Four small oil tanks ride in a pack on a worker's back, and each needs a closure that stays tight when the wearer bends over. The tank is a round can, 30 mm outside. From its rim down it has an M27 × 1 thread 8 mm deep with a 26 mm core, plain bore of 26 mm to a depth of 10, a cone to 25 mm at 11.9, and a 25 mm bore to 18 mm. A bought non-spill breather with an M5 thread 5 mm long and a 2 mm dipstick 70 mm long screws into the top, on the axis. The oil is at air pressure, and its level moves by up to 26 cm³ as a cylinder fills. Twenty closures a year.

I put the seal below the thread, in the smooth 25 mm bore, where it doesn't depend on how hard the cap is tightened. A 22.5 × 1.5 O-ring sits in a groove of 22.6 mm, so the bore squeezes it from 1.5 to 1.2 mm. In its groove the ring measures 25.6 mm, which passes the 26 mm thread core without being cut; the cone then compresses it.

The cap is turned from 6061 bar and threaded in the lathe. A 24.7 mm spigot reaches 17 mm down and guides the ring. The thread is 5 mm long, with a relief under the flange so that the flange seats on the rim. The flange is 30 mm across, flush with the can, and 4 mm thick. A smooth rim would give oily fingers nothing to turn the cap by against the squeezed ring, so it has a straight knurl of 1 mm pitch, 0.4 mm deep and 30 mm over its crests.

A 19 mm hollow from below saves weight and leaves 1.8 mm of wall behind the groove. The top stays 7 mm thick, which gives the breather its full thread.

The part in CadQuery (millimetres):

```python
"""Reservoir cap. Its O-ring runs in the can's bore, below the thread"""

import cadquery as cq

TANK = 30
TANK_BORE = 25
TANK_THREAD = 27
KNURL, KNURL_DEPTH = 94, 0.4  # grooves round the flange's rim, 1 mm apart
TANK_SEAL, CAP_SEAL_Z, CAP_SPIGOT = 1.2, -14, 17  # the 1.5 mm O-ring is squeezed to 1.2


def turned(*profile):
    """Revolves a profile of (diameter, z) about the z axis."""
    return cq.Workplane("XZ").polyline([(d / 2, z) for d, z in profile]).close().revolve(360, (0, 0, 0), (0, 1, 0))


pilot, groove, relief = TANK_BORE - 0.3, TANK_BORE - 2 * TANK_SEAL, TANK_THREAD - 1.4
cap = turned((0, -CAP_SPIGOT), (pilot - 1, -CAP_SPIGOT), (pilot, 0.5 - CAP_SPIGOT), (pilot, CAP_SEAL_Z - 1), (groove, CAP_SEAL_Z - 1), (groove, CAP_SEAL_Z + 1), (pilot, CAP_SEAL_Z + 1),
             (pilot, -8.2), (TANK_THREAD, -7), (TANK_THREAD, -2), (relief, -2), (relief, 0), (TANK, 0), (TANK, 4), (0, 4))

notch = (
    cq.Workplane("XY")
    .polyline([(-KNURL_DEPTH, 0), (0.05, -KNURL_DEPTH - 0.05), (0.05, KNURL_DEPTH + 0.05)])
    .close()
    .extrude(4)
)
knurl = cq.Workplane("XY").polarArray(TANK / 2, 0, 360, KNURL).eachpoint(notch.val())
cap = cap.cut(knurl)  # straight knurl, for oily fingers

cap = cap.faces("<Z").workplane(origin=(0, 0, 0)).hole(19, CAP_SPIGOT - 3)
cap = cap.faces(">Z").workplane(origin=(0, 0, 0)).hole(5, 7)

result = cap
```
